A thruster pod hangs under a paddleboard on one fin, which you are to design. Stations run aft from the rear end of the pod's slot; heights are above the pod's axis.

Below, the slot is 6.1 mm wide, from station −72 to 0, with its floor at 40 and its top at 62. Three M5 bolts cross it at height 50, stations −57, −36 and −15. Above, a mounting plate has a groove 6.4 mm wide, open at 132 and closed at 142, in which the fin is bedded in epoxy. Five M3 screws come down through it at −54, −12, 15, 42 and 68. A locking key, 18 wide and 6 high, passes sideways through fin and plate at station −34, height 136, and hangs on a thin cord tied to the fin.

Loads: 360 N of thrust along the axis, and a 300 N side knock at station 237, 60 mm below the axis. Salt water; 1,000 a year.

The side knock decides the thickness. Where the fin leaves the slot it is 73 mm long, and there the knock bends it with 300 N x 122 mm and twists it with 300 N x 272 mm. At 6 mm thick that makes 84 MPa and 98 MPa of shear, about 190 MPa together. 6061-T6 yields near 240.

A flat part of one thickness is laser-cut from plate, ground to fit the slot, and anodised. The foot stops at 40.5, clear of the slot's floor. Above the slot the leading edge leans back 8° and the trailing edge 47°, so the fin grows to about 148 mm at the top and reaches all five screws. Their threads are tapped 9 mm deep into the top edge.

The key sits in a notch 18.5 mm wide, open at the top, with 0.25 mm of play. A 3 mm hole at station −45, height 120, takes the cord. The bolt holes are 5.5 mm.

CAD program (build123d, mm):

```python
"""Fin. Flat in X (station) and Y (height)."""

from math import radians, tan
from build123d import *

LEAD = 0.5  # the foot's clearance above the slot's floor
PITCH = {3: 0.5, 4: 0.7, 5: 0.8, 8: 1.25}  # ISO metric coarse
CLEARANCE = {3: 3.4, 4: 4.5, 5: 5.5}
LUG_L = 72
LUG_TOP = 62
SLOT_FLOOR = 40
BOLT_M, BOLT_PITCH, BOLT_HEIGHT = 5, 21, 50
BOLT_STATIONS = [-LUG_L / 2 + k * BOLT_PITCH for k in (-1, 0, 1)]
PLATE_TOP = 150
KEEL_DEPTH = 8
FIN_T = 6
LEADING_SWEEP, TRAILING_SWEEP, TRAILING_FOOT = 8, 47, 61
FIN_M = 3
FIN_SCREWS = (-54, -12, 15, 42, 68)
FIN_THREAD_L = 9
FIN_FOOT, FIN_TOP = SLOT_FLOOR + LEAD, PLATE_TOP - KEEL_DEPTH
LANYARD_HOLE = (-45, 120)
LANYARD_HOLE_D = 3
KEY_AT = -34
KEY_HEIGHT = 136
KEY_W = 18
KEY_T = 6
KEY_PLAY = 0.25


def tap_drill_depth(m, thread_l):
    return thread_l + 2 * PITCH[m]


def point_l(d):
    """Length of a 118 degree drill point."""
    return d / 2 / tan(radians(59))


def tapped_hole(m, thread_l):
    """A blind tapped hole down -Z from each open location."""
    core, depth = m - PITCH[m], tap_drill_depth(m, thread_l)
    down = (Align.CENTER, Align.CENTER, Align.MAX)
    Cylinder(m / 2, thread_l, align=down, mode=Mode.SUBTRACT)
    Cylinder(core / 2, depth, align=down, mode=Mode.SUBTRACT)
    with Locations((0, 0, -depth)):
        Cone(0, core / 2, point_l(core), align=down, mode=Mode.SUBTRACT)


def leading_edge(height):
    return -LUG_L + (height - LUG_TOP) * tan(radians(LEADING_SWEEP))


def trailing_edge(height):
    return (height - TRAILING_FOOT) * tan(radians(TRAILING_SWEEP))


KEY_LEFT, KEY_RIGHT, KEY_FLOOR = KEY_AT - KEY_W / 2 - KEY_PLAY, KEY_AT + KEY_W / 2 + KEY_PLAY, KEY_HEIGHT - KEY_T / 2 - KEY_PLAY
FIN_OUTLINE = [(-LUG_L, FIN_FOOT), (0, FIN_FOOT), (0, TRAILING_FOOT), (trailing_edge(FIN_TOP), FIN_TOP), (KEY_RIGHT, FIN_TOP), (KEY_RIGHT, KEY_FLOOR),
               (KEY_LEFT, KEY_FLOOR), (KEY_LEFT, FIN_TOP), (leading_edge(FIN_TOP), FIN_TOP), (-LUG_L, LUG_TOP)]

with BuildPart() as fin:
    with BuildSketch():
        Polygon(*FIN_OUTLINE, align=None)
        with Locations([(x, BOLT_HEIGHT) for x in BOLT_STATIONS]):
            Circle(CLEARANCE[BOLT_M] / 2, mode=Mode.SUBTRACT)
        with Locations(LANYARD_HOLE):
            Circle(LANYARD_HOLE_D / 2, mode=Mode.SUBTRACT)
    extrude(amount=FIN_T)
    with Locations([Plane((x, FIN_TOP, FIN_T / 2), z_dir=(0, 1, 0)) for x in FIN_SCREWS]):
        tapped_hole(FIN_M, FIN_THREAD_L)

result = fin.part
```
